- Seals a moulded plastic cap on the cast housing of a robot joint against dust and splashes, IP54.
- The rim slopes 10° from square to the joint's axis. Seen along the axis, its outline is a 100 mm circle joined by tangents to a 103 mm circle 12 mm behind it.
- The housing's rim is 4.5 mm wide, the cap's edge 3 mm, both flush outside.
- Four M3 screws pass through. On the sloping face, from the axis: 33.6 mm up the slope, ±29.8 mm across; and 40.9 mm down it, ±36.3 mm across. The housing has 10 mm bosses there, and the cap 8 mm ones that end level with its edge.
- When closed, the gap is 1.2 mm.
- The cap comes off for service and goes back on the same seal.
- 600 a year.

A moulded edge is never quite flat, so the seal must be soft and must recover each time the cap comes off. Silicone sheet, 1.5 mm thick, is squeezed to 1.2 mm, a fifth of its thickness.

Nothing hard stops the cap at 1.2 mm: its edge and bosses rest only on the silicone, so the screws' torque sets the gap. Driven too tight, they crush the eyes, and the seal may not recover. The torque that leaves 1.2 mm must be found on a first joint, and the screws then driven to it crosswise with a torque driver, also after service.

On a 10° slope the outline is longer than it looks along the axis, by 1 / cos 10° = 1.015. The flat gasket is drawn out by that much, or it would miss the rim by nearly 2 mm at one end.

The band is 4.5 mm wide and starts 0.5 mm inside the skin, so it does not bulge out. The cap's edge bears on 2.5 mm of it. Round each screw it widens to a 9 mm eye with a 4 mm hole. If the screws are first put through the cap and the eyes, they also keep the gasket in place while the cap goes on.

A laser cuts it without a die.

The model, in CadQuery:

```python
"""Small cap gasket."""

import math
import cadquery as cq

CLEAR = {2.5: 2.9, 3: 3.4, 4: 4.5, 5: 5.5, 6: 6.6, 8: 9, 10: 11, 12: 13.5}
RIM_SLOPE = 10
GASKET_SHEET = 1.5


class SMALL:
    barrel = 100
    egg = (103, 12)
    wall = 4.5
    cap_screw = 3
    inset = cap_screw + 2.5


def polar(r, angle):
    return r * math.cos(math.radians(angle)), r * math.sin(math.radians(angle))


def egg(j, less=0, longer=0):
    """The outline of a housing under its cap: the barrel's circle, and a larger one behind it where the leads run."""
    small, large, back = j.barrel / 2 - less, j.egg[0] / 2 - less, j.egg[1] + longer
    angle = math.degrees(math.acos((large - small) / back))
    front, rear = polar(small, angle), polar(large, angle)
    return (
        cq.Workplane("XY")
        .moveTo(front[0], -front[1])
        .threePointArc((small, 0), front)
        .lineTo(rear[0] - back, rear[1])
        .threePointArc((-back - large, 0), (rear[0] - back, -rear[1]))
        .close()
    )


def boss_spots(j, inset):
    """Where the bosses of a cap's four screws stand round the egg, so far in from its skin."""
    front, rear = polar(j.barrel / 2 - inset, 42), polar(j.egg[0] / 2 - inset, 128)
    return [(x, s * y) for x, y in (front, (rear[0] - j.egg[1], rear[1])) for s in (1, -1)]


j = SMALL

stretch = 1 / math.cos(math.radians(RIM_SLOPE))
ahead, longer = j.barrel / 2 * (stretch - 1), (j.barrel / 2 + j.egg[0] / 2 + j.egg[1]) * (stretch - 1)
spots = [(x * stretch, y) for x, y in boss_spots(j, j.inset)]

bosses = cq.Workplane("XY").pushPoints(spots).circle(j.inset - 1).extrude(GASKET_SHEET)
holes = cq.Workplane("XY").pushPoints(spots).circle(CLEAR[j.cap_screw] / 2 + 0.3).extrude(GASKET_SHEET)

result = (
    egg(j, 0.5, longer).extrude(GASKET_SHEET)
    .cut(egg(j, j.wall + 0.5, longer).extrude(GASKET_SHEET))
    .translate((ahead, 0, 0))
    .union(bosses)
    .cut(holes)
)
```
